This part carries two idler axles of a track unit and lets the mechanic tension the belt. There is one on each side of the wheels, inside the belt's loop, 80 a year.

All positions are from the drive axle's centre, with the part in mid-travel. The idler axles end flat, with M6 threads, 84 mm before and behind and 76 mm below. The part lies on a flat hanger. Out of the hanger come an M8 clamp bolt, 48 mm below, and a plain 8 mm peg, 72 mm below, which stands 2.7 mm proud. On the outer side a 50 mm disc on the bolt must clamp this part and not the peg; on the inner side a 20 mm collar clamps it.

Tensioning moves the part up to 4 mm up or down. An M4 jack screw in the hanger does it. It points down, 15 mm to one side and 1.5 mm off the hanger's face, with its tip 24 mm below the axle.

A jammed belt loads each idler end with 540 N. Sand and dew.

Everything here lies in one plane, so a flat laser-cut plate does the job. Aluminium 5052 is light and stands dew, and powder coating protects it further. It is 3 mm thick, so the clamping disc meets it before the 2.7 mm peg.

Bolt and peg run in two upright slots, 8.4 mm wide, with 4 mm of travel each way. Two guides in line keep the plate from turning as it moves. The top edge is straight and lies 24 mm below the axle, where the jack screw pushes on it. The idler screws have 6.6 mm holes.

The outline narrows from the idlers up to that edge. Two 36 x 18 mm windows save mass. Beside a window 540 N acts with a 38 mm lever, 20.5 N m. The bands above and below are 36 mm apart, so each takes about 570 N. In the lower one, 15 x 3 mm, that is 13 MPa before local bending.

The part in FreeCAD (millimetres):

```python
"""Idler plate. The jack screw pushes it down the hanger on its two slots, to tension the belt."""

import FreeCAD as App
import Part
from FreeCAD import Vector

CLEARANCE = 61  # base rails over the sand that the tracks run on
FREE = {2.5: 2.9, 3: 3.4, 4: 4.5, 5: 5.5, 6: 6.6, 8: 8.6}  # clearance holes, ISO 273 medium, but closer for M8
AXLE_Z = 76
BELT_T = 4
TREAD_H = 13
IDLER_R = 44
IDLER_SPAN = 84
IDLER_DROP = AXLE_Z + CLEARANCE - IDLER_R - BELT_T - TREAD_H
BOGIE_T = 3
HUB_DROP = 48
PEG_DROP = 72
PEG_D = 8
TENSION = 8
PLATE_DROP = 24
IDLERS = ((IDLER_SPAN, -IDLER_DROP), (-IDLER_SPAN, -IDLER_DROP))


def slot(x, y, spacing, width, rotation=0):
    """Slot through the plate, centred on x, y, with its end centres spacing apart."""
    h, r = spacing / 2, width / 2
    outline = [
        Part.LineSegment(Vector(-h, -r, 0), Vector(h, -r, 0)),
        Part.Arc(Vector(h, -r, 0), Vector(h + r, 0, 0), Vector(h, r, 0)),
        Part.LineSegment(Vector(h, r, 0), Vector(-h, r, 0)),
        Part.Arc(Vector(-h, r, 0), Vector(-h - r, 0, 0), Vector(-h, -r, 0)),
    ]
    face = Part.Face(Part.Wire([c.toShape() for c in outline]))
    face.rotate(Vector(0, 0, 0), Vector(0, 0, 1), rotation)
    face.translate(Vector(x, y, 0))
    return face.extrude(Vector(0, 0, BOGIE_T))


corners = [
    (-IDLER_SPAN - 14, -IDLER_DROP - 14),
    (IDLER_SPAN + 14, -IDLER_DROP - 14),
    (IDLER_SPAN + 14, 10 - IDLER_DROP),
    (24, -PLATE_DROP),
    (-24, -PLATE_DROP),
    (-IDLER_SPAN - 14, 10 - IDLER_DROP),
]
flat = Part.Face(Part.makePolygon([Vector(x, y, 0) for x, y in corners + corners[:1]]))
plate = flat.extrude(Vector(0, 0, BOGIE_T))
plate = plate.makeFillet(12, [e for e in plate.Edges if e.BoundBox.ZLength > BOGIE_T / 2])

cuts = [Part.makeCylinder(FREE[6] / 2, BOGIE_T, Vector(x, y, 0)) for x, y in IDLERS]
cuts += [slot(0, y, TENSION, PEG_D + 0.4, rotation=90) for y in (-HUB_DROP, -PEG_DROP)]
cuts += [slot(x, -66, 36 - 18, 18) for x in (-IDLER_SPAN / 2 - 4, IDLER_SPAN / 2 + 4)]

result = plate.cut(cuts)
Part.show(result)
```
